Design the fixed outer ring of a strain wave reducer's output bearing; 3,000 a year. Heights run from its rear face, angles anticlockwise (front view) from its filling hole.

- Bearing: 48 crossed rollers, 3.5 x 3.4 mm, on a 70 mm circle at 4.7 mm, up to 313 N each. They enter radially at 0°. A 5.49 mm plug with a 4 x 1 mm O-ring closes the hole; a 2 x 12 mm dowel at radius 41.7 mm locks it from behind, 2 mm proud, and clocks the flange in a 2.1 mm blind hole.
- Inside: a 69 mm ring turns.
- Rear: a 3 mm flange with a groove 72 to 79 mm across, 1.6 mm deep, holding a 72 x 2 O-ring. Centre the flange there within 0.01 mm. Four M3 x 8 screws on 84 mm, from 30°, hold it.
- Front: shaft seal 69 x 78 x 4, rear face at 9.8 mm. The output face is at 16 mm.
- Host: 90 mm h7 seat; twelve M3 bolts pass through on 84 mm, from 15°.

The rollers need hard, accurate flanks, while the holes need soft steel. I use 100Cr6, turned from bearing tube, drilled and tapped soft, then hardened 1 mm deep at the raceway and ground.

The raceway is a 90° V with a 1 mm wide relief at its root for the grinding wheel. Each flank bears over 2.09 mm, so 313 N gives about 1,760 MPa.

A crossed roller measures (3.5 + 3.4) / √2 = 4.9 mm at most, so it passes a 5.5 mm filling hole. The plug's pin hole is reamed through ring and plug together, so the two halves line up. The plug is pinned in before the raceway is ground, so the flanks cross it without a step, and it stays with its ring.

The ring is 14 mm high, with a 4.2 mm deep seal seat. At the rear, a spigot of 78.99 mm enters the flange's groove by 1.5 mm. It centres the flange and forms the O-ring's outer wall. A 0.5 mm chamfer opens the bore to 72 mm, so the flange seats only outside the spigot. The four threads are 6 mm long; the screws use 5.

The part in build123d (millimetres):

```python
"""Outer ring."""

from math import radians, sqrt, tan
from build123d import *

RIM_D = 90  # h7
FLANGE_T = 3
OUTER_H = 14
SPIGOT_D = 69  # h6
EDGE = 0.3
BOLTS, BOLT_START = 12, 15
OUTER_PCD, OUTER_HOLE_D = 84, 3.5  # clearance for the host's M3 bolts
HOLE_EDGE = 0.1
M3, M3_PITCH, M3_SINK_D = 3, 0.5, 3.4
SCREWS = 4
REAR_SCREW_START = 30
OUTER_THREAD_L = 6
TAP_ROOM = 0.8  # drilled beyond the thread
DRILL_POINT = 140
PILOT_PLAY = 0.01
FLANGE_PILOT_D, FLANGE_PILOT_T, FLANGE_PILOT_H = 79, 1, 1.5
FLANGE_ORING = (72, 2)
RACE_PCD, RACE_Z = 70, 7.7
ROLLER_D = 3.5
VEE = ROLLER_D / sqrt(2)  # from the roller circle to the root of either groove
RELIEF_W, RELIEF_DEPTH = 1, 2.4  # grinding relief at each root, from the roller circle
OUTER_BORE_D = 2 * RACE_PCD - SPIGOT_D
HUB_EDGE = (FLANGE_ORING[0] - OUTER_BORE_D) / 2  # this chamfer clears the flange's face inside the groove, so the flange seats outside the spigot only
PLUG_D = 5.5
PLUG_LEAD_D, PLUG_LEAD_ANGLE = 6.2, 60  # lead-in for the plug's O-ring
PIN_D, PIN_L, PIN_R, PIN_PROUD = 2, 12, 41.7, 2
PIN_REAM_DEPTH = PIN_L - PIN_PROUD + 0.6  # takes the longest pin of the standard, 0.5 over
PIN_SINK_D, PIN_DRILL_DEPTH = PIN_D + 2 * EDGE, PIN_REAM_DEPTH + 0.5
SEAL_D, SEAL_SEAT_DEPTH, SEAL_SEAT_R = 78, 4.2, 0.5  # seat for a rotary shaft seal 69 x 78 x 4
ON_AXIS = (Align.CENTER, Align.CENTER, Align.MIN)


def raceway(side, z):
    """Section of a V groove with its relief, at height z: side 1 in the outer ring, -1 in the inner."""
    r, lip = RACE_PCD / 2, RELIEF_W / 2
    steps = ((0, VEE), (VEE - lip, lip), (RELIEF_DEPTH, lip), (RELIEF_DEPTH, -lip), (VEE - lip, -lip), (0, -VEE))
    return [(r + side * out, z - side * up) for out, up in steps]


def turned(points, mode=Mode.ADD):
    """Revolves a section of (radius, height) points about Z."""
    with BuildSketch(Plane.XZ, mode=Mode.PRIVATE) as section:
        with BuildLine():
            Polyline(*points, close=True)
        make_face()
    return revolve(section.sketch, Axis.Z, mode=mode)


def circles(part, *places):
    """The circular edges about Z at the given (diameter, height)."""
    return [e for e in part.edges().filter_by(GeomType.CIRCLE) for d, z in places if abs(e.radius - d / 2) < 1e-4 and (e.arc_center - Vector(0, 0, z)).length < 1e-4]


def blind_hole(d, depth, sink_d):
    """Section of a drilled hole that goes down from z = 0, with its countersink and the drill's point."""
    point = d / 2 / tan(radians(DRILL_POINT / 2))
    return [(0, 0), (sink_d / 2, 0), (d / 2, (d - sink_d) / 2), (d / 2, -depth), (0, -depth - point)]


def tapped_hole(length, d=M3, pitch=M3_PITCH, sink_d=M3_SINK_D):
    """A blind tapped hole that goes down from z = 0."""
    with BuildPart(mode=Mode.PRIVATE) as hole:
        turned(blind_hole(d - pitch, length + TAP_ROOM, sink_d))
        Cylinder(d / 2, length, align=(Align.CENTER, Align.CENTER, Align.MAX))
    return hole.part


race_z, seat_z, pilot_d = RACE_Z - FLANGE_T, OUTER_H - SEAL_SEAT_DEPTH, FLANGE_PILOT_D - PILOT_PLAY
with BuildPart() as ring:
    Cylinder(RIM_D / 2, OUTER_H, align=ON_AXIS)
    Hole(OUTER_BORE_D / 2)
    with Locations((0, 0, seat_z)):
        Cylinder(SEAL_D / 2, SEAL_SEAT_DEPTH, align=ON_AXIS, mode=Mode.SUBTRACT)
    chamfer(circles(ring, (RIM_D, 0), (RIM_D, OUTER_H), (SEAL_D, OUTER_H), (OUTER_BORE_D, seat_z)), EDGE)
    chamfer(circles(ring, (OUTER_BORE_D, 0)), HUB_EDGE)
    fillet(circles(ring, (SEAL_D, seat_z)), SEAL_SEAT_R)
    turned(raceway(1, race_z), Mode.SUBTRACT)
    with BuildSketch():
        Circle(pilot_d / 2)
        Circle(FLANGE_PILOT_D / 2 - FLANGE_PILOT_T, mode=Mode.SUBTRACT)
    extrude(amount=-FLANGE_PILOT_H)
    chamfer(circles(ring, (pilot_d, -FLANGE_PILOT_H)), EDGE)
    with Locations((0, 0, OUTER_H)), PolarLocations(OUTER_PCD / 2, BOLTS, BOLT_START):
        CounterSinkHole(OUTER_HOLE_D / 2, OUTER_HOLE_D / 2 + HOLE_EDGE, counter_sink_angle=90)
    screw_hole = tapped_hole(OUTER_THREAD_L).rotate(Axis.X, 180)
    with PolarLocations(OUTER_PCD / 2, SCREWS, REAR_SCREW_START):
        add(screw_hole, mode=Mode.SUBTRACT)
    with Locations(Pos(RIM_D / 2, 0, race_z) * Rot(0, 90, 0)):
        CounterSinkHole(PLUG_D / 2, PLUG_LEAD_D / 2, RIM_D / 2, PLUG_LEAD_ANGLE)
    pin_hole = turned(blind_hole(PIN_D, PIN_DRILL_DEPTH, PIN_SINK_D), Mode.PRIVATE).rotate(Axis.X, 180)
    with Locations((PIN_R, 0)):
        add(pin_hole, mode=Mode.SUBTRACT)

result = ring.part
```
